A cable drum in an artificial hand turns 1,020° in use, and a magnet must follow it through less than one turn so that its position can be read at once. The magnet's wheel is aluminium, with 62 teeth of module 0.3 and a 1.5 mm face, and runs 12.0 mm from the drum's axis. We need the small gear that drives it. It sits on the last 1.9 mm of the reducer's shaft, which is 3 mm in diameter there and ends 0.1 mm beyond the wheel's outer face. It carries only the wheel's friction, runs in a closed housing, and must stay put without a key. Yearly need: 100.

The centre distance settles the teeth: 2 × 12 / 0.3 − 62 = 18. The wheel then turns 1,020 × 18 / 62 = 296°, safely under one turn.

Brass C360 hobs cleanly at this small module and runs well against an aluminium wheel. The teeth are open at both ends, so the hob can pass through.

The gear is 1.9 mm wide and fills the shaft's end. It overlaps the wheel's 1.5 mm face on both sides, so small errors in height cost no contact.

A bore of 2.98 mm presses on the 3 mm shaft, which is enough for friction alone. Under the tooth roots, at 4.65 mm diameter, 0.8 mm of wall remains to hold the press fit. Each tooth is 0.05 mm thinner than half the pitch, so the pair won't bind if the centres come out slightly close.

The part in CadQuery (millimetres):

```python
"""Pinion."""

import math
import cadquery as cq

PRESS = -0.02
SHAFT_END_D = 3
MODULE = 0.3
PINION_TEETH = 18
PINION_WIDTH = 1.9
BACKLASH = 0.05


def polar(r, angle):
    return r * math.cos(math.radians(angle)), r * math.sin(math.radians(angle))


def steps(first, last, count):
    return [first + (last - first) * i / count for i in range(count + 1)]


def gear_outline(teeth):
    """Involute teeth of 20 degrees, one of them centred on x."""
    pitch, angle = MODULE * teeth / 2, math.radians(20)
    base, root, tip = pitch * math.cos(angle), pitch - 1.25 * MODULE, pitch + MODULE
    involute = lambda r: math.tan(a := math.acos(min(base / r, 1))) - a
    half = lambda r: math.degrees((math.pi * MODULE / 2 - BACKLASH) / (2 * pitch) + involute(pitch) - involute(r))
    outline = cq.Workplane("XY").moveTo(*polar(root, half(root) - 360 / teeth))
    for middle in steps(0, 360, teeth)[:-1]:
        rise, fall = ([polar(r, middle + s * half(r)) for r in (root, pitch, tip)] for s in (-1, 1))
        outline = (
            outline.lineTo(*rise[0])
            .threePointArc(rise[1], rise[2])
            .lineTo(*fall[2])
            .threePointArc(fall[1], fall[0])
        )
    return outline.close()


result = (
    gear_outline(PINION_TEETH)
    .extrude(PINION_WIDTH)
    .faces(">Z")
    .workplane(origin=(0, 0, PINION_WIDTH))
    .hole(SHAFT_END_D + PRESS)
)
```
